- A 400 kg robot is craned by lifting eyes, each on an upright steel post. This part braces the post from inside.
- The post is 60 mm wide and 15 mm thick, of S355, and is welded to a 6 mm steel platform. Two M8 threads for a guide roller go through it 58 mm up, 30 mm apart. A deck pillar stands behind its middle, so this part stands flush with one edge of the post. Heights count from the platform's top.
- The eye sits 160 mm up. Two eyes may carry everything, with slings at 45°: 2 kN up and 2 kN inward, acting up to 80 mm outside the post's middle.
- The platform can be slotted.
- Rarely loaded, indoors, 800 a year.

Sling pull bends the post inward over its thin side. Unbraced, its foot would see 2000 x (160 + 80) / (60 x 15² / 6) = 213 MPa, right at the weld. A triangular plate behind the post works in compression and moves the critical section up.

At 90 mm high it leaves a lever of 70 mm: 2000 x (70 + 80) / 2250 = 133 MPa, away from the foot weld. The two threads, 32 mm below its top, are the weaker place: they leave 44 mm of the post's width, and the gusset holds only one edge. Counting no help from it, the post sees 2000 x (102 + 80) / (44 x 15² / 6) = 221 MPa there. S355 yields at 355 MPa, so the post holds. It reaches 80 mm inward along the platform.

The tips are cut off square, 10 mm wide at the top and 10 mm high at the toe, so that the welds have metal to end on. A tab 30 mm long drops into a slot in the platform and places the part without a jig. It is laser-cut from 6 mm S235 and painted with the frame.

CAD program (CadQuery, mm):

```python
"""Hoist gusset."""

import cadquery as cq

GUSSET = (80, 90)
GUSSET_T = 6
TAB_H = 3
TAB_LEAD = 1
TABS = {"Hoist gusset": (GUSSET_T, 30, (-40,))}


def tabs(plate, name):
    """Adds a plate's tabs under its foot."""
    t, length, spots = TABS[name]
    half = [(length / 2, 0), (length / 2, -(TAB_H - TAB_LEAD)), (length / 2 - TAB_LEAD, -TAB_H)]
    points = half + [(-x, y) for x, y in half[::-1]]
    tab = cq.Workplane("XY").polyline(points).close().extrude(t / 2, both=True)
    for u in spots:
        plate = plate.union(tab.translate((u, 0, 0)))
    return plate


def make_hoist_gusset():
    reach, high = GUSSET
    gusset = (
        cq.Workplane("XY")
        .polyline([(0, 0), (0, high), (-10, high), (-reach, 10), (-reach, 0)])
        .close()
        .extrude(GUSSET_T / 2, both=True)
    )
    return tabs(gusset, "Hoist gusset")


result = make_hoist_gusset()
```
